Behind a finned heater body, a 5.7 mm cable loses its jacket. Two of its three cores run on to the element, and the third, the earth, ends at a lug on the way. I need something to keep those cores off the fins. Measure from the body's middle, y = 0. The part lies on an aluminium tongue that runs from a shoulder at y = -26.2 to y = -67, 8.5 mm below the body's flat back. The body ends at y = -75. Fins flank the space, 34.6 apart at their closest. A cable clamp, 25.5 wide, sits inside on M3 screws into the tongue at (±9.5, -62), and an earth lug does the same at (9.5, -50). Another screw's tip may come up at (0, -48). The clamp passes on a 30 N cable pull. It is about 110 °C there, and the cores have soft silicone insulation. Quantity: 2,000 a year.

An open trough does it: a floor under the cores and a wall on each side, with the body's back as the lid. It is 0.91 mm DC01, laser-cut and bent twice, with nothing to tool up.

Outside it is 30 mm wide, over 2 mm from the fins each side, and inside 28.2, which takes the 25.5 clamp. The walls are 8.0 high, so they stay 0.5 mm under the body and can't hold it off its seat. The length is 48.3: from 0.5 short of the shoulder to flush with the body's end, so the cable is still shielded where it passes the last of the fins.

The floor has four 3.4 mm holes: two for the clamp, one for the earth screw and one to clear the screw tip. It is tumbled before zinc plating, because a sharp edge would cut silicone.

CAD program (build123d, mm):

```python
"""Lead cover. A trough that keeps the unsheathed cores away from the fins."""

from build123d import *

LENGTH = 150
ELEMENT_Y, ELEMENT_SCREW_PITCH = 33, 30
ELEMENT_SCREWS = [(0, ELEMENT_Y + s * ELEMENT_SCREW_PITCH / 2) for s in (-1, 1)]
M3_CLEAR = 3.4
SHEET, BEND_R = 0.91, 1
SHEET_GAP = 0.5
BRACKET_SCREWS = [(0, s * ELEMENT_SCREWS[1][1]) for s in (-1, 1)]
STONE_L = 30
STONE_STEP = 32
CROSSBAR = 5
TAB_L = 5
MARGIN = 1.5
PLAY = 0.2
CREEPAGE = 4
LIVE_L = STONE_STEP + STONE_L
SLEEVE_END = LIVE_L / 2 + CREEPAGE
CROSSBAR_Y = -SLEEVE_END - MARGIN - CROSSBAR / 2
TAB_END = CROSSBAR_Y - CROSSBAR / 2 - MARGIN - TAB_L
FRAME_END = TAB_END - CREEPAGE
TONGUE_DROP = 8.5
END_WALL = 7
POCKET_NEAR = FRAME_END - PLAY
SHOULDER = POCKET_NEAR - END_WALL
COVER_W = 30
COVER_GAP = 0.5
SCREW_X = 9.5
EARTH_Y = -50
SADDLE_Y = -62
COVER_START = ELEMENT_Y + SHOULDER - COVER_GAP
SADDLE_SCREWS = [(side * SCREW_X, SADDLE_Y) for side in (-1, 1)]
COVER_HOLES = SADDLE_SCREWS + [(SCREW_X, EARTH_Y), BRACKET_SCREWS[0]]  # the last clears a screw's tip


def both_sides(half):
    """A symmetric row of points from its right half."""
    return [(-u, v) for u, v in reversed(half) if u] + half


COVER_LINE = both_sides([((COVER_W - SHEET) / 2, z) for z in (SHEET / 2, TONGUE_DROP - SHEET_GAP)])


def sheet_section(line):
    """Section of sheet bent along a middle line."""
    with BuildSketch() as section:
        with BuildLine():
            FilletPolyline(line, radius=BEND_R + SHEET / 2)
        trace(line_width=SHEET)
    return section.sketch


with BuildPart() as cover:
    with BuildSketch(Plane.XZ.offset(-COVER_START)):
        add(sheet_section(COVER_LINE))
    extrude(amount=LENGTH / 2 + COVER_START)
    with Locations(COVER_HOLES):
        Hole(M3_CLEAR / 2)

result = cover.part
```
